A wire basket holds table tennis balls above a bucket. This upright ties its three horizontal rings together near the front corners.

- It joins the inside of each ring; the rings are mild steel wire. Measured along the upright from the bottom ring's axis, the middle ring (3 mm wire) lies at about 70.5 mm and the top ring (4 mm wire, like the bottom one) at 132.0 to 132.6 mm, depending on the place.
- One length must serve all four places.
- Neither end may stand out past the edge of a 4 mm ring, where it would scratch hands.
- Worst load: the whole heap, 3.2 N, leaning on one upright between two rings.
- Used indoors, sometimes in damp halls.
- 16,000 a year.

This is a straight cut of 2 mm mild steel wire. Mild steel welds cleanly across another wire, and the coating over the finished basket looks after rust.

The diameter follows from the load. With 3.2 N in the middle of a 70.5 mm span, taken as freely supported, the moment is 56 N mm. A 2 mm wire has a section modulus of 0.785 mm³, so the stress is 72 MPa, against a yield of 235.

The length is 135.5 mm. Started 1.6 mm below the bottom ring's axis, it ends 1.3 to 1.9 mm above the top ring's. Both ends then stay behind the 2 mm radius of the rings, and there is still full wire at every weld. The ends are cut square, with no bend or point to orient in the welding jig.

The model, in FreeCAD:

```python
"""Upright G, along z from its lower end, which lies 1.6 mm below the bottom ring's axis."""

import FreeCAD as App
import Part
from FreeCAD import Vector

UPRIGHT_D = 2
UPRIGHT_LENGTH = 135.5


result = Part.makeCylinder(UPRIGHT_D / 2, UPRIGHT_LENGTH)
Part.show(result)
```
